On top of a thin hanging rod in a prize crane sits a ring that stops the rod against a sliding plastic block. The rod is a tube 4 mm outside and 2.4 mm inside; a 2 mm stem slides in it, and the stem's 4 mm shoulder rests on the ring 1 mm above the rod's end. The block's underside reaches at least 8 mm from the axis on every side, around an opening 9.5 mm wide, the push between block and rod reaches 40 N at every release, the ring must come off for service and stays in the player's view, and the yearly need is 300.

The push must go straight into the rod and not through a clamping screw, which would slip or dent the thin tube. The ring therefore has a socket of 4.1 mm, 4 mm deep, that ends in a 1 mm lip. The lip lies on the rod's end and shears over π × 4.1 × 1 = 13 mm², so 40 N gives about 3 MPa.

The lip's bore is 2.5 mm, which passes the stem and still gives its 4 mm shoulder a seat. At 14 mm outside, the ring overlaps the block's 9.5 mm opening by about 2 mm all round and stays within the block's underside.

A radial M2 thread takes a screw that only keeps the ring from lifting off, and 5 mm of height gives it metal on both sides. Free-cutting steel turns quickly and is chromed for looks. Socket and bore have small lead-ins.

CAD program (CadQuery, mm):

```python
"""Ring clamp."""

import cadquery as cq

M2 = 2
LEAD = 0.3  # lead-in of a bore
ROD_D, ROD_WALL = 4, 0.8
RING_D = 14
RING_T = 5
RING_LIP = 1  # bears on the rod's end

ROD_BORE = ROD_D - 2 * ROD_WALL
RING_BORE, RING_SOCKET_D, RING_SOCKET_L = ROD_BORE + 0.1, ROD_D + 0.1, RING_T - RING_LIP

ring = (
    cq.Workplane("XY")
    .circle(RING_D / 2)
    .extrude(RING_T)
    .edges("%CIRCLE")
    .chamfer(0.3)
    .faces("<Z")
    .workplane()
    .cboreHole(RING_BORE, RING_SOCKET_D, RING_SOCKET_L)
)

# Lead-in chamfers on bores
ring = ring.faces("<Z").edges(cq.selectors.RadiusNthSelector(0)).chamfer(LEAD)
ring = ring.faces(">Z").edges(cq.selectors.RadiusNthSelector(0)).chamfer(LEAD)

screw_hole = cq.Workplane("YZ", origin=(0, 0, RING_T / 2)).circle(M2 / 2).extrude(RING_D)

result = ring.cut(screw_hole)
```
